Two of these plates, one above and one below, join the four 12.7 mm square arms of a camera quadcopter; we need 400 a year. From the point midway between the rotors (x sideways, y aft, mm), M3 screws pass at (±104.4, -18.5), (±72.1, 33.2), (±79.9, 85.6) and (±36, 43.3) for the arms, (±94.5, -31) and (±104.5, -51) for the camera's fork, (±15, 89) and (±20, 108) for a 50 mm wide tail, (±65, 15.5) for a radio bridge, (0, 11.5) for a canopy stud, and on a 45 mm square about (0, 56) for a circuit board on the lower plate; in the upper plate the same square holds the flight board's rubber dampers, whose necks are made for 3.2 mm holes. A 16 x 1.2 mm strap round a 47 mm wide battery rises at y = 63, 3 mm supply leads come down to a board between the plates, the camera swings back to y = -30 within 66 mm of the centre line, and a hard landing puts 19 N m into each arm and 34 N on each side of the fork at y = -97.

The plate has to be stiff, light and full of holes in exact places, and 400 a year pays for no press tool. I rout it from G10 glass-epoxy sheet. The arm screws are 61 mm apart, so a landing loads the inner one with 19 / 0.061 = about 310 N and the outer one with somewhat more. I choose 3 mm sheet, which is 3.4 times as stiff as 2 mm.

The front edge stays back at y = 7, well clear of the camera's swing. A horn about 20 mm wide runs forward from each front corner to y = -57, past both fork screws, and a 28 mm radius leads into it.

All screw holes are 3.2 mm. The supply leads pass through 12 mm holes in front and 14 mm holes behind. The strap's slots are 2.4 mm wide, which sets the largest cutter. A 20 mm hole in the middle passes the flight board's feeds, and the other windows take out mass. Both plates are cut alike, so there is one program and one spare to stock.

The model, in CadQuery:

```python
"""Hub plate."""

import math

import cadquery as cq

MOTOR_XY = 247.5                    # the motors stand on a square of 700 diagonal
FRONT_SWEEP, REAR_SWEEP = 58, 44    # angle of the arms from the x axis
HUB_T = 3                           # glass-epoxy sheet
CLEAR_M3 = 3.2
FRONT_BOLT, REAR_BOLT = 270, 233    # outer hub bolt, from the motor's axis
BOLT_PITCH = 61
HUB_FRONT, HUB_REAR, HUB_SIDE, HORN_END = 7, 108, 88, -57
FORK_X, FORK_W = 90, 20
TAIL_W = 50
TAIL_ROOT_BOLT = (15, 89)
RING_BOLT = (20, 108)
STRAP_SLOT = (19, 2.4)              # in the hub, for the pack's front strap
HORN_BOLTS = ((94.5, -31), (104.5, -51))
FRONT_WIRE_HOLE, REAR_WIRE_HOLE = (46, 32), (44, 79)
DOME_Y = 56
RING_LUG_Y = 11.5
BRIDGE_Y = 15.5
BRIDGE_BOLT = 65
BOARD_HOLES = 45
PACK_W = 47
HUB_STRAP_Y = 63


def both(*points):
    """Each point, then its mirror image across the craft's centre line."""
    return [(side * x, y) for x, y in points for side in (1, -1)]


def symmetric(half):
    """A plate through corners (x, y, radius) and their mirror images."""
    corners = [*half, *[(-x, y, radius) for x, y, radius in reversed(half)]]
    body = cq.Workplane("XY").polyline([(x, y) for x, y, _ in corners]).close().extrude(HUB_T)
    for x, y, radius in corners:
        body = body.edges(cq.selectors.NearestToPointSelector((x, y, HUB_T / 2))).fillet(radius)
    return body


def arc_slot(start, middle, end, width):
    """A round-ended slot along the arc through three points."""
    points = [cq.Vector(*point) for point in (start, middle, end)]
    arc = cq.Edge.makeThreePointArc(*points)
    centre, radius = arc.arcCenter(), arc.radius()
    outside, inside = [
        [centre + (point - centre) * ((radius + offset) / radius) for point in points]
        for offset in (width / 2, -width / 2)
    ]
    return (
        cq.Workplane("XY")
        .moveTo(outside[0].x, outside[0].y)
        .threePointArc(outside[1], outside[2])
        .tangentArcPoint(inside[2], relative=False)
        .threePointArc(inside[1], inside[0])
        .tangentArcPoint(outside[0], relative=False)
        .close()
        .extrude(HUB_T)
    )


ARM_BOLTS = both(*[
    (MOTOR_XY - (bolt + step) * math.cos(math.radians(sweep)),
     side * (MOTOR_XY - (bolt + step) * math.sin(math.radians(sweep))))
    for side, sweep, bolt in ((-1, FRONT_SWEEP, FRONT_BOLT), (1, REAR_SWEEP, REAR_BOLT))
    for step in (0, BOLT_PITCH)
])
BOARD_CORNERS = both((BOARD_HOLES / 2, -BOARD_HOLES / 2), (BOARD_HOLES / 2, BOARD_HOLES / 2))
BOARD_BOLTS = [(x, DOME_Y + y) for x, y in BOARD_CORNERS]

outer = FORK_X + FORK_W
plate = symmetric([
    (FORK_X, HUB_FRONT, 28), (FORK_X, HORN_END, 3), (outer, HORN_END, 3), (outer, -34, 6), (outer + 6, -25, 8), (outer + 4, -17, 2),
    (HUB_SIDE, 20, 80), (HUB_SIDE, 94, 18), (70, 103, 1.5), (70, HUB_REAR, 1.5), (TAIL_W / 2, HUB_REAR, 1.5), (TAIL_W / 2, HUB_REAR + 5, 3)])

windows = cq.Workplane("XY")
for centre, d in ((FRONT_WIRE_HOLE, 12), (REAR_WIRE_HOLE, 14), ((80, 22), 11), ((76, 51), 12), ((59, 43), 9), ((61, 85), 9), ((33, 97.5), 8)):
    windows = windows.pushPoints([centre]).circle(d / 2)
windows = (
    windows
    .pushPoints([(63, 65)]).slot2D(2 * math.hypot(6, 6) + 4, 4, 45)
    .pushPoints([(28, 15)]).slot2D(2 * 9 + 6, 6)
    .pushPoints([((PACK_W + STRAP_SLOT[1]) / 2, HUB_STRAP_Y)]).slot2D(*STRAP_SLOT, 90)
    .extrude(HUB_T)
    .union(arc_slot((96.5, -11), (92.5, -1), (86.5, 6), 5))
    .union(arc_slot((47, 98), (61, 97), (74, 90), 3))
)
plate = plate.cut(windows).cut(windows.mirror("YZ"))

bolts = [*ARM_BOLTS, *BOARD_BOLTS, (0, RING_LUG_Y),
         *both(*HORN_BOLTS, TAIL_ROOT_BOLT, RING_BOLT, (BRIDGE_BOLT, BRIDGE_Y), (48, 13))]
holes = (
    cq.Workplane("XY")
    .pushPoints([(0, DOME_Y)]).circle(10)
    .pushPoints(bolts).circle(CLEAR_M3 / 2)
    .extrude(HUB_T)
)

result = plate.cut(holes)
```
